A cable connector stands on the flat top of a motor housing, and the joint under its foot must keep out dust and splashes.

- Datum: the centre of the round cable port, 17 mm across in both housing and foot.
- Foot: 25 mm square, corners rounded 2.5 mm.
- Four M2.5 screws at ±10, ±10 mm pull the foot down.
- With the screws tight, the gap under the foot is 0.4 mm.
- The housing may reach about 100 °C. The joint stays closed for years and is seldom opened.
- 3,000 a year.

At about 100 °C for years, an ordinary nitrile rubber would harden, so I choose FKM. The part is flat and of even thickness, so a steel-rule die cuts it from sheet in one stroke, holes included.

Sheet of 0.5 mm is squeezed to the 0.4 mm gap, which is 20 %. That is enough to fill the small unevenness of the faces. Rubber keeps its volume, so it also spreads sideways: where the band between port and outer edge is 4 mm wide, it grows to 4 × 0.5 / 0.4 = 5 mm, about 0.5 mm past each edge. There is room for that in the port and outside the foot.

The outline follows the foot, and the middle hole follows the 17 mm port. The screw holes are 2.9 mm, so the screws pass without dragging the rubber round. They leave 4.2 mm of rubber between each hole and the port, and the port itself lies at least 4 mm from the outer edge. Outside the holes only about 1 mm is left at the corners.

CAD program (build123d, mm):

```python
"""Connector gasket."""

from build123d import *

CLEAR = {2.5: 2.9, 3: 3.4, 4: 4.5, 5: 5.5, 8: 9}
FOOT = 25
FOOT_HOLES = 20
GASKET_T = 0.5
PORT_D = 17
FOOT_SCREWS = [(u * FOOT_HOLES / 2, v * FOOT_HOLES / 2) for u in (-1, 1) for v in (-1, 1)]


def foot_sketch():
    with BuildSketch() as foot:
        RectangleRounded(FOOT, FOOT, (FOOT - FOOT_HOLES) / 2)
        Circle(PORT_D / 2, mode=Mode.SUBTRACT)
        with Locations(*FOOT_SCREWS):
            Circle(CLEAR[2.5] / 2, mode=Mode.SUBTRACT)
    return foot.sketch


with BuildPart() as gasket:
    extrude(foot_sketch(), amount=GASKET_T)

result = gasket.part
```
